This is the lower shelf of a small hospital trolley. It carries 12 kg of goods and keeps them from sliding off. It sits between four legs of 20 mm square tube (corner radius 2 mm), whose centres lie 230 mm to each side and 167.5 mm to front and rear of the shelf's middle. Its edges should lie flush with the legs' outer faces.

A removable drive unit hangs from the shelf. It hooks over the rear edge, grips the front edge and, in a collision, pushes up with 300 N under the rear edge. For that the edge must stand 25 mm above the underside, with an inward ledge for the clamp's nose to catch under, at most 4 mm wide overall and 7 mm deep. Two stiffeners run front to back underneath, 120 mm either side of the middle. Hands and cloths run along the edges every day. Twenty a year.

The collision is the worst load. At the middle of the 440 mm between the legs, 300 N bends the edge by 300 x 440/4 = 33,000 N mm. A rim 25 mm high in 1 mm sheet, with its hem and 30 mm of floor, has a section modulus of about 290 mm³ and sees 114 MPa. The goods press down, against this push, and take off about a tenth; an empty shelf sees all of it. Sheet of 1 mm is therefore enough, and stainless 304 welds to the legs and wipes clean.

All four rims are folded from one laser-cut blank. Their top edges are hemmed first: turned inward, 4 mm wide and 7 mm down. The hem gives hands a rounded edge and makes the ledge for the clamp.

The outside measures 480 x 355 mm, flush with the legs. Each corner is notched by 20.1 mm, so floor and hems end 0.1 mm from the tubes' flat sides, close enough for a TIG weld with little filler. The rims' walls meet the tubes' rounded corners, where the gap widens from 0.4 mm at the wall's inner face to 2.1 mm at its outer face: this seam needs filler rod, and is then ground flush.

The model, in CadQuery:

```python
"""Shelf."""

import cadquery as cq

SHEET = 1
SHEET_R = 1
TUBE = 20
LEG_X = 230
LEG_Y = 167.5
RIM_H = 25
HEM = 7
WELD_GAP = 0.1
RIM_X = LEG_X + TUBE / 2
RIM_Y = LEG_Y + TUBE / 2
BEND_R = SHEET + SHEET_R
HEM_W = 2 * BEND_R


def bent(plane, half, between):
    """Sheet with a hemmed rim bent up along two opposite sides."""
    return (
        cq.Workplane(plane)
        # outer face
        .moveTo(0, 0)
        .lineTo(half - BEND_R, 0)
        .tangentArcPoint((half, BEND_R), relative=False)
        .lineTo(half, RIM_H - BEND_R)
        .tangentArcPoint((half - HEM_W, RIM_H - BEND_R), relative=False)
        .lineTo(half - HEM_W, RIM_H - HEM)
        # inner face
        .lineTo(half - HEM_W + SHEET, RIM_H - HEM)
        .lineTo(half - HEM_W + SHEET, RIM_H - BEND_R)
        .tangentArcPoint((half - SHEET, RIM_H - BEND_R), relative=False)
        .lineTo(half - SHEET, BEND_R)
        .tangentArcPoint((half - BEND_R, SHEET), relative=False)
        .lineTo(0, SHEET)
        .mirrorY()
        .extrude(between - TUBE - WELD_GAP, both=True)
    )


shelf = bent("XZ", RIM_X, RIM_Y).union(bent("YZ", RIM_Y, RIM_X))

result = shelf
```
